- Backbone of a pipetting instrument's tower: it carries the lift in front and the electronics behind.
- Datum: bottom centre of the front face, z up.
- Side plates stand at x ±80.8, with M5 screws at z 24, 169, 339 and 429. A motor shelf lies on top at z 446.9, with M6 screws at x ±38 and ±58.
- Two 15 mm lift rails at x ±37.5, z 167 to 447, with M4 screws every 60 mm from z 187.
- A screw bearing block in front, M5 threads at x ±14.5, z 191.5.
- Behind: a power supply with M3 threads at x 15, z 265 and 343, and a board on four M3 spacers at x 13 ±60, z 74 ±45.
- The mains earth stud, an M4 screw, passes through at x 0, z 164, with its head in front. The face behind stays bare metal under its toothed washer.
- A 39 mm wide nut lug travels 1 mm in front of the face, above z 198.
- The moving head's cable loops through on the left, between z 200 and 310.
- Load: the lift motor pulls the shelf up with 1000 N, 14 mm ahead of the face; the rails add a couple of 105 N m.
- 300 a year, indoors.

The top joint is worked hard. The shelf levers about the plate's rear edge, so the screws see 1000 x 26.7 / 6.35 = 4.2 kN, or about 1.05 kN for each of four M6. A 12.7 mm plate of 6061-T6 leaves 3.3 mm of wall beside those threads.

Milling from stock plate gives one flat face for both rails, whose M4 threads go right through. The side plates screw into the long edges with M5.

The supply's screw heads are sunk 3.7 mm, because the nut lug passes 1 mm away. Bearing-block screws enter from behind.

For the cable, a notch 32 mm deep and 110 mm high is cut into the left edge. It ends 3.8 mm short of the rail. The plate is weakest there, so deflection beside the notch is the thing to measure.

CAD program (build123d, mm):

```python
"""Upright."""

from build123d import *

PLATE = 12.7
PITCH = {3: 0.5, 4: 0.7, 5: 0.8, 6: 1, 8: 1}
CLEARANCE = {3: 3.4, 4: 4.5, 5: 5.5, 6: 6.6}
CAP_HEAD = {3: 5.5, 4: 7, 5: 8.5, 6: 10}
SIDES = (-1, 1)
BASE_W = 270
BASE_FRONT = -125
BASE_BACK = 237
FOOT_H = 10
BASE_H = 51
BASE_WALL = 7
BASE_TOP = FOOT_H + BASE_H
FEET = [(s * (BASE_W / 2 - 23), y) for s in SIDES for y in (BASE_FRONT + 23, BASE_BACK - 23)]
NEST_PITCH = 160
NESTS = [(k - 1.5) * NEST_PITCH for k in range(4)]
DECK_X, DECK_Z = -NESTS[1], 65
DECK_RAIL_H = 9.5
DECK_GUIDE_H = 16
DECK_BLOCK_X = 55
SEAT_Z = DECK_Z - DECK_GUIDE_H
CHANNEL_Z = DECK_Z - DECK_RAIL_H - 1
MODULE = 1
TEETH = 18
PINION_Y = 33
PINION_R = MODULE * TEETH / 2
RACK_H = 9.525
INSIDE = 187
HEIGHT = 676
PANEL_Y = 72
BACK_Y = 205
CHIN_Y = -90
CHIN_Z = 409
LEAN = 6
BEZEL_T = 6
SLOT_X = 59.5
CHEEK_X, BAY_W = (INSIDE - PLATE) / 2, INSIDE - 2 * PLATE
SADDLE_Y, SADDLE_H, LIFT_GUIDE_H = 78, 138, 28
UPRIGHT_Y = SADDLE_Y + PLATE + LIFT_GUIDE_H
BAY_Y, SCREW_Y = UPRIGHT_Y + PLATE, UPRIGHT_Y - LIFT_GUIDE_H / 2
LIFT_UP, LIFT_DOWN, RAIL_X, RAIL_L = 3, 108, 37.5, 280
NUT_FLANGE = 5
NUT_HOLES = 18
NEMA23_HOLES = 47.14
NEMA17_HOLES = 31
NUT_BLOCK_H = 25.4
FLOOR_Z = 360.5
FLOOR_T = 6.35
ARM_Z = FLOOR_Z + FLOOR_T
ARM_T = 7.94
SHROUD_Y = -68.5
SHELF_Z, BEARING_Z = ARM_Z + SADDLE_H + LIFT_UP, ARM_Z - LIFT_DOWN
HEAD_D = 94
HEAD_H = 65.3
SEAT_GAP = 0.2
HEAD_Z = FLOOR_Z - SEAT_GAP - HEAD_H
CAM_X = 75
CAM_DROP = 8.5
CAM_L = 41
CLAMP_L = 32
CAM_Z = FLOOR_Z - CAM_DROP
CLAMPS_Y = [(CLAMP_L - HEAD_D) / 2 + k * (CLAMP_L + CAM_L) for k in (0, 1)]
STROKE, BLOW_OUT, EJECT, DRAWN = 31, 1.5, 4.5, 11
SINK, RISE = DRAWN + BLOW_OUT + EJECT, STROKE - DRAWN
BORE_L = 44
SEAL_PLATE_T, PISTON_PLATE_T, DRIVE_PLATE_T = 3, 4, 4.5
PISTON_PLATE_Z = HEAD_Z + BORE_L + SEAL_PLATE_T + SINK
RAM_H = 67
RAM_Z = PISTON_PLATE_Z + PISTON_PLATE_T + DRIVE_PLATE_T
BRIDGE_Z = RAM_Z + RAM_H + RISE
BOARD_X = 13
BOARD_Z = 135
SPACER_L = 30
BOARD_HOLES = [(a * 60, b * 45) for a in SIDES for b in SIDES]
SUPPLY_X = 15
SUPPLY_Z = 365
SUPPLY_SINK = 3.7
DOWN = (0, 0, -1)
FRONT = (0, -1, 0)
REAR = (0, 1, 0)
RACK = Pos(DECK_X, PINION_Y + PINION_R, DECK_Z - RACK_H)
UPRIGHT, SHELF = Pos(0, UPRIGHT_Y, BASE_TOP), Pos(0, SCREW_Y, SHELF_Z)
NUT_BLOCK = Pos(0, SCREW_Y, ARM_Z)
BRIDGE = Pos(0, 0, BRIDGE_Z)
RAM = Pos(0, 0, RAM_Z)
CLAMPS = [Pos(s * CAM_X, y, CAM_Z) * Rot(0, 0, 90 - 90 * s) for s in SIDES for y in CLAMPS_Y]
SEAL_PLATE = Pos(0, 0, HEAD_Z + BORE_L)
DRIVE_PLATE = Pos(0, 0, PISTON_PLATE_Z + PISTON_PLATE_T)
BEZEL = Pos(0, CHIN_Y, CHIN_Z) * Rot(90 - LEAN, 0, 0)
BOARD = Plane((BOARD_X, BAY_Y + SPACER_L, BOARD_Z), (-1, 0, 0), REAR).location
LIFT_MOTOR = SHELF * Pos(0, 0, PLATE)
PLUNGER_MOTOR = BRIDGE * Pos(0, 0, PLATE)
LEAD_NUTS = [NUT_BLOCK * Pos(0, 0, NUT_BLOCK_H), RAM * Pos(0, 0, RAM_H)]


def facing(way, x, y, z):
    return Plane((x, y, z), z_dir=way).location


def square(a, b=None):
    return [(i * a / 2, j * (b or a) / 2) for i in SIDES for j in SIDES]


LIFT_BLOCKS = [(s * RAIL_X, ARM_Z + z) for s in SIDES for z in (31, SADDLE_H - 31)]
DECK_BLOCK_HOLES, LIFT_BLOCK_HOLES, SUPPLY_HOLES = square(20, 45), square(26), (-39, 39)
RAIL_HOLES = [20 + 60 * k for k in range(5)]
DECK_RAIL_HOLES = [(120 * k - 300, s * 11.5) for k in range(6) for s in SIDES]
EARTH = facing(REAR, 0, BAY_Y, 225)
CEILING = BASE_TOP - BASE_WALL
SCREWS = {
    "Foot screw": ("ISO4762", 5, 16, [facing(DOWN, x, y, 6) for x, y in FEET]),
    "Deck motor screw": ("ISO10642", 3, 8, [Pos(x, PINION_Y + y, CHANNEL_Z) for x, y in square(NEMA17_HOLES)]),
    "Deck block screw": ("ISO4762", 4, 10, [facing(DOWN, s * DECK_BLOCK_X + x, y, SEAT_Z - 6) for s in SIDES for x, y in DECK_BLOCK_HOLES]),
    "Deck rail screw": ("ISO4762", 4, 12, [facing(DOWN, DECK_X + x, y, DECK_Z - 5) for x, y in DECK_RAIL_HOLES]),
    "Rack screw": ("ISO4762", 3, 12, [RACK * facing(DOWN, 120 * k, 6.5, 3.5) for k in range(-2, 3)]),
    "Frame screw": ("ISO4762", 6, 20, [facing(DOWN, s * CHEEK_X, y, CEILING) for s in SIDES for y in (85, 145, 192)]),
    "Cheek screw": ("ISO4762", 5, 16, [facing((s, 0, 0), s * (INSIDE / 2 - 6), UPRIGHT_Y + PLATE / 2, z) for s in SIDES for z in (85, 230, 400, 490)]),
    "Lift rail screw": ("ISO4762", 4, 18, [facing(FRONT, s * RAIL_X, UPRIGHT_Y - 9.7, SHELF_Z - RAIL_L + z) for s in SIDES for z in RAIL_HOLES]),
    "Bearing block screw": ("ISO4762", 5, 20, [facing(REAR, s * 14.5, BAY_Y, BEARING_Z - PLATE / 2) for s in SIDES]),
    "Shelf screw": ("ISO4762", 6, 25, [Pos(s * x, UPRIGHT_Y + PLATE / 2, SHELF_Z + PLATE) for s in SIDES for x in (38, 58)]),
    "Motor screw": ("ISO4762", 5, 16, [motor * Pos(x, y, 5) for motor in (LIFT_MOTOR, PLUNGER_MOTOR) for x, y in square(NEMA23_HOLES)]),
    "Flange screw": ("ISO4762", 3, 12, [nut * Pos(x, y, NUT_FLANGE) for nut in LEAD_NUTS for x, y in square(NUT_HOLES)]),
    "Saddle screw": ("ISO4762", 4, 12, [facing(FRONT, x + u, SADDLE_Y + 5, z + v) for x, z in LIFT_BLOCKS for u, v in LIFT_BLOCK_HOLES]),
    "Lug screw": ("ISO4762", 5, 16, [facing(FRONT, x, SADDLE_Y + 6, ARM_Z + NUT_BLOCK_H / 2 + z) for x, z in square(29, 12)]),
    "Arm screw": ("ISO4762", 6, 20, [facing((s, 0, 0), s * (SLOT_X + ARM_T / 2), SADDLE_Y + PLATE / 2, ARM_Z + z) for s in SIDES for z in (8, 56, 76)]),
    "Bridge screw": ("ISO4762", 5, 16, [facing((s, 0, 0), s * (SLOT_X + ARM_T / 2), y, BRIDGE_Z + PLATE / 2) for s in SIDES for y in (-42, 42)]),
    "Floor screw": ("ISO10642", 4, 16, [facing(DOWN, s * SLOT_X, y, FLOOR_Z) for s in SIDES for y in (-59, 59)]),
    "Clamp screw": ("ISO4762", 4, 14, [clamp * Pos(6, y, CAM_DROP + FLOOR_T) for clamp in CLAMPS for y in (-7, 7)]),
    "Seal plate screw": ("ISO10642", 3, 10, [SEAL_PLATE * Pos(x, s * 38.3, SEAL_PLATE_T) for s in SIDES for x in (-36, 0, 36)]),
    "Drive plate screw": ("ISO10642", 3, 8, [DRIVE_PLATE * Pos(x, y, DRIVE_PLATE_T) for x, y in square(36, 54) + square(90, 36)]),
    "Shroud screw": ("ISO7380", 3, 8, [facing(FRONT, s * SLOT_X, SHROUD_Y, z) for s in SIDES for z in (420, 445)]),
    "Front panel screw": ("ISO7380", 3, 8, [facing(FRONT, s * CHEEK_X, PANEL_Y, 127 + 125 * k) for s in SIDES for k in range(4)]),
    "Back panel screw": ("ISO7380", 3, 8, [facing(REAR, s * CHEEK_X, BACK_Y, 100 + 265 * k) for s in SIDES for k in range(3)]),
    "Roof screw": ("ISO7380", 3, 8, [Pos(s * CHEEK_X, y, HEIGHT) for s in SIDES for y in (85, 192)]),
    "Bezel screw": ("ISO10642", 3, 10, [BEZEL * Pos(s * 45, 220) for s in SIDES]),
    "Ledge screw": ("ISO7380", 4, 12, [BEZEL * facing(DOWN, s * 45, 20, -BEZEL_T) for s in SIDES]),
    "Cover screw": ("ISO4762", 4, 18, [facing((-s, 0, 0), s * BAY_W / 2, y, z) for s in SIDES for y, z in ((190, 215), (150, 460), (190, 645), (95, 645))]),
    "Supply screw": ("ISO4762", 3, 12, [facing(FRONT, SUPPLY_X, UPRIGHT_Y + SUPPLY_SINK, SUPPLY_Z + z) for z in SUPPLY_HOLES]),
    "Earth stud": ("ISO4762", 4, 25, [EARTH * facing(DOWN, 0, 0, -PLATE)]),
    "Board screw": ("ISO7380", 3, 8, [BOARD * Pos(x, y, 1.6) for x, y in BOARD_HOLES]),
}
SPACERS = [BOARD * Pos(x, y, -SPACER_L) for x, y in BOARD_HOLES]
ON_Z0 = (Align.CENTER, Align.CENTER, Align.MIN)
ON_Y0 = (Align.CENTER, Align.MIN)
CUT = Mode.SUBTRACT


def rounds(d, z0, z1, at=((0, 0),), mode=Mode.ADD):
    with Locations(*at), Locations((0, 0, z0)):
        Cylinder(d / 2, z1 - z0, align=ON_Z0, mode=mode)


def bores(d, z0, z1, at=((0, 0),)):
    rounds(d, z0, z1, at, CUT)


def seen_from(origin, places):
    return [origin.inverse() * place for place in places]


def clearance_holes(origin, *names):
    """Through holes for these screws, countersunk or counterbored where the head lies in the piece."""
    for standard, d, length, places in map(SCREWS.get, names):
        places = seen_from(origin, places)
        bores(CLEARANCE[d], -length, 0, places)
        if standard == "ISO4762":
            bores(CAP_HEAD[d] + 1, 0, 6, places)
        if standard == "ISO10642":
            with Locations(*places), Locations((0, 0, -1.12 * d)):
                Cone(0, 1.12 * d, 1.12 * d, align=ON_Z0, mode=CUT)


def tapped_holes(origin, *names, through=False):
    """Threads that run two pitches past these screws, with the tap drill two more."""
    for _, d, length, places in map(SCREWS.get, names):
        bores(d, -length - (PLATE if through else 2 * PITCH[d]), 0, seen_from(origin, places))
        bores(d - PITCH[d], -length - 4 * PITCH[d], 0, seen_from(origin, places))


with BuildPart() as upright:
    with BuildSketch(Plane.XZ):
        Rectangle(BAY_W, SHELF_Z - BASE_TOP, align=ON_Y0)
        with Locations((-BAY_W / 2, 255)):
            RectangleRounded(64, 110, 10, mode=CUT)  # the carriage's cable loop rolls through here
    extrude(amount=-PLATE)
    clearance_holes(UPRIGHT, "Bearing block screw", "Supply screw", "Earth stud")
    tapped_holes(UPRIGHT, "Cheek screw", "Shelf screw")
    tapped_holes(UPRIGHT, "Lift rail screw", through=True)
    bores(3, -PLATE, 0, seen_from(UPRIGHT, SPACERS))

result = upright.part
```
